An 8 kg vacuum pump, carried in one hand, stands on four rubber feet (12 mm across, 7 mm high, M4 studs) or is held to the bench by M6 screws, and one plate under its frame must serve both. In mm from the midpoint of the frame's rear M5 threads, these lie 45.5 to each side and a like pair 68 ahead, in rails 13 wide that end 17 behind; a housing up to 101 wide hangs 2.5 above the rails' foot plane at 20 behind and 0.7 at 122 behind, and a cover's edges, 67 to each side, overhang the front about 14 above. A fan lead needs tying down 40 ahead, 12 to the right (seen from the front), and 10 ahead, 20 to the left; a hose may pull sideways with 100 N at 195 ahead, and yearly need is 3,000 plates.

Every feature here is a hole in a flat sheet, so I laser cut the plate from 3 mm aluminium 5052-H32, 174 × 150 mm. It weighs about 204 g; steel would add 0.4 kg to a pump that is carried.

The feet stand 68 mm to each side, outside rails and housing, where their nuts can be reached. The rear pair lies 67 mm behind the rails. With half the weight on it, the plate sees 40 × 67/(150 × 3²/6) = 12 MPa and bends by about 0.2 mm, less than the gap to the housing.

The hose's pull twists the pump on its four M5 screws. Sideways, each takes at most 100 × 161/(4 × 57) + 25 = 96 N, which 3 mm of plate bears easily.

Four slots, 17 × 7 mm, give the M6 screws about 10 mm of freedom lengthwise. The front pair lies under the cover's edges and needs an open spanner. The feet hold the plate 7 mm above the bench, and a tightened M6 screw would bend it into that gap. So four steel sleeves, 12 mm across, 6.4 mm in the bore and 7 mm long, go loose with each pump, one round each screw between plate and bench. The cover's edges leave no room to drop the front screws upright into their sleeves: they are slipped aslant into the slots first, and enter the sleeves as the pump is set down.

For each cable tie, two 3 mm slots leave a 4 mm bridge. The plate is tumbled, so no burr cuts the tie.

CAD program (OpenSCAD, mm):

```openscad
// Base plate. Origin in the middle of its underside; x to the rear, y to the left (seen from the front), z up.
// The midpoint of the frame's rear M5 threads lies at x = -6, y = 0, on the plate's top (z = 3).
// BASE_SCREWS and TIE_BRIDGES count x from a point BASE_X ahead of the plate's middle.

$fn = 96;

RAIL_Y = 52;
RAIL_W = 13;
BASE_X = 181;
BASE_L = 174;
BASE_W = 150;
BASE_T = 3;
BASE_R = 6;
FEET = corners(78, 68);
BASE_SLOTS = corners(53, 68);
BASE_SLOT = [17, 7];  // for M6 screws, each in a loose sleeve under the plate, 12 across and 7 long
BASE_SCREWS = [for (x = [107, 175], y = [RAIL_Y - RAIL_W / 2, RAIL_W / 2 - RAIL_Y]) [x, y]];
TIE_BRIDGES = [[135, -12], [165, 20]];  // in the base plate
TIE_BRIDGE_W = 4;
TIE_SLOT = [6, 3];

eps = 0.01;

function corners(x, y) = [[x, y], [-x, y], [-x, -y], [x, -y]];

module rounded_rectangle(l, w, r) {
    offset(r = r)
        square([l - 2 * r, w - 2 * r], center = true);
}

// size is [overall length, width]
module slot(size) {
    hull()
        for (side = [-1, 1])
            translate([side * (size[0] - size[1]) / 2, 0])
                circle(d = size[1]);
}

module base() {
    difference() {
        linear_extrude(height = BASE_T)
            rounded_rectangle(BASE_L, BASE_W, BASE_R);

        translate([0, 0, -eps])
            linear_extrude(height = BASE_T + 2 * eps) {
                for (p = BASE_SLOTS)
                    translate(p) slot(BASE_SLOT);
                for (p = FEET)
                    translate(p) circle(d = 4.5);
                translate([-BASE_X, 0]) {
                    for (p = BASE_SCREWS)
                        translate(p) circle(d = 5.5);
                    for (p = TIE_BRIDGES, side = [-1, 1])
                        translate(p + [0, side * (TIE_BRIDGE_W + TIE_SLOT[1]) / 2])
                            slot(TIE_SLOT);
                }
            }
    }
}

base();
```
